The upright axis of a dispensing head is a fork-shaped aluminium body with a turning screw inside. Its right side is open, and this part closes it.

Sizes are from the screw's axis (x to the right, y to the back) and the body's lower end.

- Body: side face at x 22, y -23 to 28, 167 high. The opening is y ±17, up to 152.
- Inside, a nut arm travels up and down and reaches x 20.
- Outside, a camera on the tool slide passes at x 26, over y -54 to -16.
- A plate that stands wider than the body in places begins at y 28.
- Two clips for a 5 mm cable are to share the rear fastening points.
- Fingers and glue must stay out. The head should stay light.
- One per robot, 100 a year.

There are 4 mm between the body and the passing camera, and the cover and its screw heads must share them. A flat 1.5 mm plate with M3 button heads, 1.65 high, reaches x 25.15 and leaves 0.85 mm. A 2.5 mm plate would touch.

So it is laser-cut from DC01 sheet, 51.5 x 167 mm and about 100 g. It ends half a millimetre short of the plate behind. Inside, the nut arm passes 2 mm away.

Four 3.4 mm holes sit over the solid front and rear walls of the fork, at y -20 and 22.5, 36 and 131 above the lower end. The rear pair lies behind the camera's path, so the cable clips can stand on those two screws.

The cut edges are tumbled before powder coating, since hands meet them whenever a syringe is changed.

CAD program (build123d, mm):

```python
"""Z cover. x is from the body's side face, y from the screw's axis and z from the bench, with the body's lower end at 269."""

from build123d import *

UP = (0, 0, 1)
RIGHT = (1, 0, 0)
BACK = (0, 1, 0)
CLEAR = {3: 3.4, 4: 4.5, 5: 5.5}
COVER = 1.5
Z_BODY_Y = (-23, 28)
Z_BODY_Z = (269, 436)
Z_COVER_SCREWS = [(y, z) for y in (-20, 22.5) for z in (305, 400)]


def at(origin, way=UP, x=None):
    """A place whose z points along way."""
    return Location(Plane(origin, x_dir=x or (BACK if way[0] else RIGHT), z_dir=way))


def boss(points, way, d, length, mode=Mode.ADD):
    with Locations(*[at(p, way) for p in points]):
        Cylinder(d / 2, length, align=(Align.CENTER, Align.CENTER, Align.MIN), mode=mode)


def drill(points, way, d, depth):
    boss(points, way, d, depth, Mode.SUBTRACT)


def window(us, vs, radius, mode=Mode.SUBTRACT):
    """A rounded rectangle in a sketch."""
    with Locations((sum(us) / 2, sum(vs) / 2)):
        RectangleRounded(abs(us[1] - us[0]), abs(vs[1] - vs[0]), radius, mode=mode)


with BuildPart() as cover:
    with BuildSketch(Plane.YZ):
        window((Z_BODY_Y[0] - 1, Z_BODY_Y[1] - 0.5), Z_BODY_Z, 2, Mode.ADD)
    extrude(amount=COVER)
    drill([(0, y, z) for y, z in Z_COVER_SCREWS], RIGHT, CLEAR[3], COVER)

result = cover.part
```
